Design the sliding catch that holds a relay socket on a TH35 rail.

- Datum: the edge of the socket's rail channel is y = 0, with +y toward the rail; the socket's back is z = 0; x = 0 is the middle.
- The rail's lip, 1 mm thick, lies at z 2 to 3 with its edge at y 0.3. The rail is pushed on from behind and must then sit without rattle.
- Track in the socket: 10.4 mm wide, with side grooves to 12.2 mm at z 1.4 to 2.8. It runs to the socket's end at y -14.8.
- The track's sides have gaps from y -8.4 to -4.0, out to x ±8.1.
- A 3 mm spring at z 4.2 pushes toward the rail from y -1.5, with 6 N, rising to 11 N after 2 mm. A pocket round it is 7.2 mm wide, reaches z 5.8 and ends at y -3.5.
- A small screwdriver from the front reaches the area beyond y -12.3.
- The catch goes in from the rail side and must stay in.
- 200,000 a year.

It slides in a plastic track and needs legs that flex, so it is injection moulded in acetal, which is slippery and tough.

- The nose reaches 1.8 mm toward the rail. Its 43 degree ramp lets the lip push the catch back.
- Behind the tip the nose thickens at 1 in 3. The lip jams on this wedge before the catch is home, so the spring takes up the play. The wedge meets a 1 mm lip 1.2 mm from its root, which leaves 0.6 mm of hold.
- Wings 1.1 mm thick run in the side grooves.
- A lug, 6.6 x 1.5 mm, takes the spring and stops on the pocket's end after 2 mm.
- Two barbed legs, 0.9 mm thick and 8.6 mm long, snap into the gaps. They bend 0.6 mm on the way in, a strain of 1.5 x 0.9 x 0.6/8.6² = 1.1 %.
- An eye, 4.6 x 1.6 mm, at y -12.5 takes the screwdriver. The end behind it is cut down to 1.5 mm thick.

The part in build123d (millimetres):

```python
"""Rail latch, with its origin on the edge of the socket's rail channel, level with the socket's back"""

from build123d import *

EDGE_R = 0.8
DRAFT = 0.5
PLAY = 0.2
UNDER_DECK_Z = 5.8
BARB_LAND = 0.3
NOSE_REACH = 1.8
NOSE_T = 1.9
NOSE_LAND = 0.2
WEDGE_SLOPE = 1 / 3
NOSE_WEDGE = 1.5
LATCH_W = 10
LATCH_L = 14.8
LATCH_T = 2.6
WING_W, WING_T, LEG_TIP, LEG_ROOT, LUG_W, LUG_T = 0.9, 1.1, 4, 12.6, 6.6, 1.5
SLIT, LEG_BARB, LEG_RAMP, EYE_W, EYE_L, EYE_Y = 1, 0.8, 2.2, 4.6, 1.6, 12.5


def level(z):
    return Plane.XY.offset(z)


def drafted(start, end, taper=DRAFT, mode=Mode.ADD):
    """Extrudes the last sketch from one level to another; a positive taper narrows it on the way."""
    angle = taper if end > start else -taper
    prisms = extrude(amount=end - start, mode=Mode.PRIVATE).solids()
    add([Pos(Z=start) * p.draft(p.faces().filter_by(Plane.XY, reverse=True), Plane.XY, angle) for p in prisms], mode=mode)


side, wing = LATCH_W / 2, LATCH_W / 2 + WING_W
with BuildPart() as latch:
    # Body, and nose with a 43 degree lead-in and a wedge
    with BuildSketch(Plane.YZ):
        Polygon((-LATCH_L, 0), (0, 0), (NOSE_REACH, NOSE_T - NOSE_LAND), (NOSE_REACH, NOSE_T), (NOSE_WEDGE, NOSE_T),
                (0, NOSE_T + NOSE_WEDGE * WEDGE_SLOPE), (0, LATCH_T), (-LATCH_L, LATCH_T))
    extrude(amount=side, both=True)
    # Wings, and the lug that the spring pushes
    with BuildSketch(level(LATCH_T)):
        Polygon((0, 0), (0, -LATCH_L), (wing, -LATCH_L), (wing, -LEG_TIP - LEG_RAMP),
                (wing + LEG_BARB, -LEG_TIP - BARB_LAND), (wing + LEG_BARB, -LEG_TIP), (wing, -LEG_TIP), (wing, 0))
        mirror(about=Plane.YZ)
    extrude(amount=-WING_T)
    with BuildSketch():
        Rectangle(LUG_W, LUG_T, align=(Align.CENTER, Align.MAX))
    drafted(LATCH_T, UNDER_DECK_Z - PLAY)
    # Slits free the barbed legs; the eye takes a screwdriver
    with BuildSketch():
        Polygon((side - SLIT, -LEG_ROOT), (side, -LEG_ROOT), (side, -LEG_TIP), (wing + SLIT, -LEG_TIP),
                (wing + SLIT, SLIT - LEG_TIP), (side - SLIT, SLIT - LEG_TIP))
        mirror(about=Plane.YZ)
        with Locations((0, -EYE_Y)):
            RectangleRounded(EYE_W, EYE_L, EDGE_R / 2)
    extrude(amount=LATCH_T, mode=Mode.SUBTRACT)
    with BuildSketch(level(LATCH_T - WING_T)):
        with Locations((0, -LATCH_L)):
            Rectangle(EYE_W, 2 * (LATCH_L - EYE_Y))
    extrude(amount=LATCH_T, mode=Mode.SUBTRACT)

result = latch.part
```
